A circulator's hoses push onto two connections on the side of a glass heating jacket. Design that connection, taking the end of the jacket's port as datum.

- The port is borosilicate glass, level, 10 mm outside and 6 mm bore.
- The hose is soft, with an 8 mm bore. It goes on by hand, is secured with a clip and must not creep off at 0.3 bar.
- The connection may project 30 mm at most, so that the flask fits its autoclave basket.
- Hoses get tugged: allow 5 N sideways at the tip.
- Bath liquid runs from −40 to 200 °C.

800 are needed a year.

The barb has to become one with a borosilicate port, so it is the same glass, fused on. It is drawn down from tube and ridged with profile rollers, which suits rounded ridges and leaves the bore clear.

It is 24 mm long with four ridges at 5 mm pitch. Their crests grow from about 8.7 mm near the tip to 10.2 mm near the jacket, so the hose stretches by 9 % at first and 28 % at the end. The steep side of each ridge faces the jacket and resists pulling off; the long ramp faces the oncoming hose. The tip is 7.8 mm and enters the 8 mm bore freely.

The bore narrows from 6 mm at the port to 5 mm, which keeps 1.4 mm of wall at the tip. A 5 N tug there gives 5 × 24 / 85 = 1.4 MPa at the seam, well under the 7 MPa I allow for glass.

The model, in OpenSCAD:

```openscad
// Hose barb, drawn upright: the port's end is at z = 0 and the tip points up. On the jacket it lies level.

$fn = 96;

TUBE_WALL = 2;
BARB_D = 10;
BARB_L = 24;
BARB_BORE = 5;
RIDGES = 4;
RIDGE_PITCH = 5;
RIDGE_H = 0.5;
CREST_D = 10.3;
CREST_STEP = 0.5;

ARC_STEPS = 8;
eps = 0.01;

function xy(c) = [c[0], c[1]];
function unit(v) = v / norm(v);

// Points of an arc of the given radius that rounds corner p between a and b.
function corner(a, p, b, radius) =
    let (
        u = unit(a - p),
        v = unit(b - p),
        half = acos(u * v) / 2,
        centre = p + unit(u + v) * radius / sin(half),
        start = p + u * radius / tan(half) - centre,
        from = atan2(start[1], start[0]),
        sweep = sign(cross(p - a, b - p)) * (180 - 2 * half)
    )
    [for (i = [0 : ARC_STEPS])
        let (angle = from + sweep * i / ARC_STEPS)
        centre + radius * [cos(angle), sin(angle)]];

// A face from the axis out through corners (r, z) and back; a third number rounds that corner.
// A cutter runs past the axis and both ends by over.
module half_section(corners, over = 0) {
    last = len(corners) - 1;
    polygon([
        [-over, corners[0][1] - over],
        if (over > 0) [corners[0][0], corners[0][1] - over],
        for (i = [0 : last])
            each len(corners[i]) == 3
                ? corner(xy(corners[i - 1]), xy(corners[i]), xy(corners[i + 1]), corners[i][2])
                : [corners[i]],
        if (over > 0) [corners[last][0], corners[last][1] + over],
        [-over, corners[last][1] + over]
    ]);
}

// Root and crest of a barb's ridge, counted from the jacket.
function ridge(n) =
    let (
        z = BARB_L - (RIDGES - n) * RIDGE_PITCH,
        crest = (CREST_D - n * CREST_STEP) / 2
    )
    [[crest - RIDGE_H, z, 0.4], [crest, z + 0.7, 0.6]];

BARB = [
    [BARB_D / 2, 0],
    for (n = [0 : RIDGES - 1]) each ridge(n),
    [ridge(RIDGES - 1)[0][0], BARB_L, 0.6],
    [BARB_BORE / 2, BARB_L]
];
BARB_ROOM = [
    [BARB_D / 2 - TUBE_WALL, 0],
    [BARB_BORE / 2, BARB_L - RIDGES * RIDGE_PITCH, 5],
    [BARB_BORE / 2, BARB_L]
];

rotate_extrude()
    difference() {
        half_section(BARB);
        half_section(BARB_ROOM, over = eps);
    }
```
